Background: the last and most heavily loaded pinion of a small servo drives the output wheel at 3:1. z = 0 is its upper end, measured downward.
- It turns on a fixed, hardened pin, 1.5 mm (0 to −0.002), at about 310 rpm in grease, between thrust faces at z −0.05 and 5.3.
- The output wheel has 30 teeth, module 0.4, 20 degrees, shift −0.5, on 8.0 mm centres, with its face from z 2.2 to 5.0.
- A driving wheel, 1.8 mm thick, is fixed on the pinion from z 0. Its toothed hole follows the pinion's own flanks with 0.01 mm a side, and is 4.32 mm across at the tips and 3.7 mm inside.
- Peak torque is 0.23 N m, or 114 N at the teeth.
- Make 20,000 a year.

At 3:1 the pinion has 10 teeth of module 0.4. A shift of +0.5 avoids undercut and suits the wheel's −0.5. The tips are topped at 5.14 mm, so that they keep a land.

Flank pressure at peak is 0.418 × √(121/2.8 × 206,000 × 1.95) = 1,740 MPa. That calls for case-hardened 16MnCr5, turned, reamed and hobbed before hardening.

The teeth run the full 5.25 mm. Over the first 1.8 mm they are turned down to 4.3 mm and become the key for the driving wheel, which rests against the step. One hob pass cuts both lengths.

The bore is 1.51 mm, close on the pin because play here shows at the output. It leaves 0.95 mm of steel below the tooth roots. Chamfers of 0.1 mm keep the bore's ends from scraping.

CAD program (build123d, mm):

```python
"""Third pinion."""

from math import acos, cos, pi, radians, sin, tan
from typing import NamedTuple
from build123d import *

LEAD_IN = 0.3


class Gear(NamedTuple):
    module: float
    teeth: int
    shift: float
    addendum: float = 1
    pressure_angle: float = 20
    backlash: float = 0.015
    root_fillet: float = 0  # of moulded teeth; hobbed ones take theirs from the hob

    @property
    def pitch_d(self):
        return self.module * self.teeth

    @property
    def tip_d(self):
        return self.module * (self.teeth + 2 * self.addendum + 2 * self.shift)

    @property
    def root_d(self):
        return self.module * (self.teeth - 2.5 + 2 * self.shift)


SHIFT = 0.5  # the pinions are shifted outward and topped to a land of a quarter module or more, the wheels shifted inward
COARSE = 0.4
THIRD_PINION = Gear(COARSE, 10, SHIFT, 0.92)
GEAR_BORE = 1.51
STUB_CHAMFER = 0.15
BORE_CHAMFER = 0.1
THIRD_FACE = 1.8
THIRD_PINION_L = 5.25
THIRD_STUB_D = 4.3


def level(z):
    return Plane.XY.offset(z)


def toothed(gear, z=0, tip_d=None, play=0.0):
    """Involute teeth, one of them on +x; tip_d cuts them down to stubs, and play widens them all round."""
    angle = radians(gear.pressure_angle)
    base_r, root_r, tip_r = gear.pitch_d / 2 * cos(angle), gear.root_d / 2 + play, gear.tip_d / 2
    foot_r = base_r if base_r > root_r + gear.module / 10 else root_r
    thickness = gear.module * (pi / 2 + 2 * gear.shift * tan(angle)) - gear.backlash + 2 * play

    def point(pitches, side, r):
        roll = acos(min(base_r / r, 1))
        half = thickness / gear.pitch_d + (tan(angle) - angle) - (tan(roll) - roll)
        at = 2 * pi * pitches / gear.teeth + side * half
        return r * cos(at), r * sin(at)

    with BuildLine() as tooth:
        for side in (-1, 1):
            ThreePointArc(*(point(0, side, r) for r in (foot_r, (2 * foot_r + tip_r) / 3, tip_r)))
            if foot_r > root_r:
                Line(point(0, side, root_r), point(0, side, foot_r))
        ThreePointArc(point(0, -1, tip_r), point(0, 0, tip_r), point(0, 1, tip_r))
        ThreePointArc(point(0, 1, root_r), point(0.5, 0, root_r), point(1, -1, root_r))
    with BuildSketch(level(z)) as teeth:
        make_face([edge.rotate(Axis.Z, 360 * k / gear.teeth) for k in range(gear.teeth) for edge in tooth.edges()])
        if gear.root_fillet:
            fillet(teeth.vertices().sort_by_distance((0, 0, 0))[:2 * gear.teeth], gear.root_fillet)
        if tip_d:
            Circle(tip_d / 2 + play, mode=Mode.INTERSECT)
    return teeth.sketch


def tooth_gaps(gear, z=0):
    """All that lies outside a gear's teeth."""
    with BuildSketch(level(z)) as gaps:
        Circle(gear.tip_d)
        add(toothed(gear._replace(addendum=gear.addendum + 0.05)), mode=Mode.SUBTRACT)
    return gaps.sketch


def half_section(*points):
    """A section of (radius, z) points, to be revolved about z."""
    with BuildSketch(Plane.XZ) as section:
        Polygon(*points, align=None)
    return section.sketch


def pinion_outline(gear, length, stub_d, stub_l):
    """Outside of a pinion as (radius, z), from its stub end up."""
    return [(stub_d / 2 - STUB_CHAMFER, 0), (stub_d / 2, LEAD_IN), (stub_d / 2, stub_l), (gear.tip_d / 2, stub_l), (gear.tip_d / 2, length)]


gear = THIRD_PINION
length = THIRD_PINION_L
stub_d = THIRD_STUB_D
stub_l = THIRD_FACE
bore = GEAR_BORE

bore_r = bore / 2
with BuildPart() as part:
    revolve(half_section((bore_r, BORE_CHAMFER), (bore_r + BORE_CHAMFER, 0), *pinion_outline(gear, length, stub_d, stub_l),
                         (bore_r + BORE_CHAMFER, length), (bore_r, length - BORE_CHAMFER)), Axis.Z)
    extrude(tooth_gaps(gear), amount=length, mode=Mode.SUBTRACT)

result = part.part
```
